Hair winds round the side brushes of a robot vacuum, so users must be able to pull each brush off and push it back by hand. This piece joins the brush hub to its upright steel spindle. Heights are from the floor: the spindle is 3 mm thick, knurled, and ends at 15.5; a bush with a 9 mm flange ends at 21.2 above and needs a little end float. That flange is sunk in a 9.7 mm hole in the tray, whose ceiling over the brush is at 19.1. The hub's top is at 17.1. It has a hexagonal socket, 7.2 across flats, down to 14.2, then a 5.7 mm round hole, narrowing to 5.6, to a ledge at 9.1, which opens into a dish; its underside is at 6.2. The drive slips at 5 mN m. Two per robot make 200,000 a year.

Torque and holding are separate jobs here. A hexagon, 7 across flats and 2.9 long, turns the hub, so the snap carries no torque.

Below it two prongs, 2.6 wide and 1.1 thick, pass through the round hole and hook over the ledge at 9.1. Their barbs stand 0.4 outside the hole's narrow end, so each bends by that much: 3 x 1.1 x 0.4 / (2 x 5.2²) = 2.4 % strain. Acetal stands that again and again, and it is moulded. The barbs slope on both sides, so a pull releases them. The tips end at 7.1, hidden in the hub's dish.

The spindle is pressed into a blind bore, 2.94 wide and 5.4 deep, and bottoms there, which sets the height. The top at 20.9 leaves 0.3 under the bush. An 11 mm flange sits just above the hub.

The mould parts through the axis, so the barbs draw freely; a sliding pin forms the bore.

The part in CadQuery (millimetres):

```python
"""Brush post."""

import math
import cadquery as cq

PRESS = 0.06  # on the diameter of a pressed hub
SHAFT_D = 3
BRUSH_HUB_Z = (6.2, 17.1)
BUSH_FLANGE = (9, 1.2)
BUSH_Z = 22.4
SPINDLE_FLOAT = 0.3  # between the post's top and the bush above
POST_D, POST_HEX, POST_HEX_Z, POST_CATCH_Z, PRONG_D = 8, 7, 14.3, 9.1, 5.4
POST_TOP = BUSH_Z - BUSH_FLANGE[1] - SPINDLE_FLOAT
SPINDLE_Z = (15.5, 55.2)  # its lower end bottoms in the post


def turned(*corners):
    """A profile of (radius, height) revolved about z."""
    return cq.Workplane("XZ").polyline(corners).close().revolve(360, (0, 0), (0, 1))


def hub_bore(shaft, z0, z1):
    """A pressed bore with a lead-in at z0."""
    bore, mouth = (shaft - PRESS) / 2, (shaft + 0.5) / 2
    lead = math.copysign(mouth - bore, z1 - z0)
    return turned((0, z0), (mouth, z0), (bore, z0 + lead), (bore, z1), (0, z1))


flange, r, tip = BRUSH_HUB_Z[1] + 0.1, PRONG_D / 2, POST_CATCH_Z - 2

post = turned(
    (0, POST_TOP),
    (POST_D / 2 - 0.5, POST_TOP),
    (POST_D / 2, POST_TOP - 0.5),
    (POST_D / 2, flange + 1.3),
    (5.5, flange + 1.3),
    (5.5, flange),
    (0, flange),
)
hexagon = (
    cq.Workplane("XY", origin=(0, 0, POST_HEX_Z))
    .polygon(6, 2 * POST_HEX / math.sqrt(3))
    .extrude(flange - POST_HEX_Z)
)
prongs = turned(
    (0, POST_HEX_Z),
    (r, POST_HEX_Z),
    (r, POST_CATCH_Z),
    (r + 0.5, POST_CATCH_Z - 0.4),
    (r + 0.5, POST_CATCH_Z - 0.7),
    (r - 0.3, tip),
    (0, tip),
).intersect(
    cq.Workplane("XY", origin=(0, 0, tip))
    .pushPoints([(-(r - 0.1), 0), (r - 0.1, 0)])
    .rect(2, 2.6)
    .extrude(POST_HEX_Z - tip)
)

result = post.union(hexagon).union(prongs).cut(hub_bore(SHAFT_D, POST_TOP, SPINDLE_Z[0]))
```
